This outer skin closes one corner of an outdoor mobile base. From the base's middle, x runs to the end, y to the side, and z up from the floor.

- The deck above, its underside at z = 550, has straight edges at x = 624 and y = 409. Its corner is cut off from (524, 409) to (624, 272), and both bends are rounded to R60. The skin follows that line.
- The side panel ends at x = 239.5 and the end panel at y = 219.5.
- The bumper's top is at z = 408. Its carrier, 2 mm behind the outer face, takes M4 screws at x = 256 and y = 236, both at z = 416.
- A flat rib, 24 mm wide and 4 mm thick, follows the skin's inner face from z = 546 to 550 and is TIG-stitched to it. Three M4 screws hold the deck down on this rib.
- A vent of 119 × 67 mm sits on the diagonal at z = 482, with a 98 × 52 mm mouth and screws 54 mm either side of its middle.
- An M18 sensor looks out of the end at y = 236, z = 520.
- It carries no payload.
- 200 a year.

Everything the skin touches lies on one upright wall with two bends, so it is a single strip of 2 mm 5052-H32: laser-cut flat with all its holes, then rolled at the two corners. That takes no tool of its own, and this alloy bends without cracking. The rib ties the top edge to the deck, so the strip needs no flange there.

The strip is 142 mm high, from bumper to deck. It starts at x = 240.5 and ends at y = 220.5, which leaves a 1 mm seam to each panel. The outer radius is 60 mm, like the deck's. Between the two bends 119.5 mm stays flat, just enough for the 119 mm vent.

The vent's opening is 96 × 52 mm, which leaves 4 mm of metal to a 4 mm screw hole at each side. The sensor gets 18.4 mm. The two M4 screws get 4.5 mm holes near the lower edge.

Two slots of 161 × 11 mm, 40 mm apart, are cut in the side face.

CAD program (CadQuery, mm):

```python
"""Corner skin A."""

from math import atan2, radians, tan
import cadquery as cq

BODY_X, BODY_Y, CUT_X, CUT_Y, CORNER_R = 624, 409, 100, 137, 60
SKIN_Z = 408
DECK_Z = 550
SHEET = 2
SEAM_X, SEAM_Y, SEAM = 240, 220, 1
SLOT_X, SLOT_L, SLOT_W, SLOT_ZS = 346, 161, 11, (462, 502)
SKIN_SCREW_X, SKIN_SCREW_Y, SKIN_SCREW_Z = 256, 236, 416
SONAR_Y = 236
SONAR_Z = 520
SONAR_THREAD = 18
VENT_Z = 482
VENT_OPEN = (98, 52)
VENT_SCREW_X = 54
CLEAR = {3: 3.4, 4: 4.5, 5: 5.5, 6: 6.6, 8: 9}
UP = (0, 0, 1)


def facing(point, normal):
    """A place on an upright wall: z out of it, y up."""
    return cq.Workplane(cq.Plane(point, cq.Vector(UP).cross(cq.Vector(normal)), normal))


def beside(points, gap):
    """The polyline that runs gap to the left of points."""
    points = [cq.Vector(p) for p in points]
    lefts = [cq.Vector(UP).cross(b - a).normalized() for a, b in zip(points, points[1:])]
    return [
        p + (a + b) * (gap / (1 + a.dot(b)))
        for p, a, b in zip(points, lefts[:1] + lefts, lefts + lefts[-1:])
    ]


SKIN_H = DECK_Z - SKIN_Z
X0, Y0 = SEAM_X + SEAM / 2, SEAM_Y + SEAM / 2
CORNER_LINE = [(BODY_X, Y0), (BODY_X, BODY_Y - CUT_Y), (BODY_X - CUT_X, BODY_Y), (X0, BODY_Y)]


def corner_block(inset):
    """The solid corner, inset mm inside the outer face of the skin."""
    line = beside(CORNER_LINE, inset)
    flat = (line[1] + line[2]) * 0.5 + cq.Vector(0, 0, SKIN_Z + SKIN_H / 2)
    return (
        cq.Workplane("XY", origin=(0, 0, SKIN_Z))
        .polyline([(p.x, p.y) for p in line] + [(X0, Y0)])
        .close()
        .extrude(SKIN_H)
        .faces(cq.selectors.NearestToPointSelector(flat.toTuple()))
        .edges("|Z")
        .fillet(CORNER_R - inset)
    )


def on_diagonal(z):
    """The middle of the flat on the corner."""
    second, first = [cq.Vector(p) for p in CORNER_LINE[1:3]]
    along, turn = (second - first).normalized(), atan2(CUT_Y, CUT_X)
    shift = CORNER_R * (tan(turn / 2) - tan((radians(90) - turn) / 2)) / 2
    middle = (first + second) * 0.5 + along * shift
    return facing((middle.x, middle.y, z), (CUT_Y, CUT_X, 0))


def on_side(x, z):
    return facing((x, BODY_Y, z), (0, 1, 0))


def on_end(y, z):
    return facing((BODY_X, y, z), (1, 0, 0))


vent = cq.Sketch().rect(VENT_OPEN[0] - 2, VENT_OPEN[1]).vertices().fillet(3)

skin = corner_block(0).cut(corner_block(SHEET))
skin = (
    skin.copyWorkplane(on_side(SLOT_X, 0))
    .pushPoints([(0, z) for z in SLOT_ZS])
    .slot2D(SLOT_L, SLOT_W)
    .cutBlind(-SHEET)
)
skin = skin.copyWorkplane(on_diagonal(VENT_Z)).placeSketch(vent).cutBlind(-SHEET)
skin = (
    skin.copyWorkplane(on_diagonal(VENT_Z))
    .pushPoints([(-VENT_SCREW_X, 0), (VENT_SCREW_X, 0)])
    .circle(4 / 2)
    .cutBlind(-SHEET)
)
skin = (
    skin.copyWorkplane(on_end(SONAR_Y, SONAR_Z))
    .circle((SONAR_THREAD + 0.4) / 2)
    .cutBlind(-SHEET)
)
for place in (on_side(SKIN_SCREW_X, SKIN_SCREW_Z), on_end(SKIN_SCREW_Y, SKIN_SCREW_Z)):
    skin = skin.copyWorkplane(place).circle(CLEAR[4] / 2).cutBlind(-SHEET)

result = skin
```
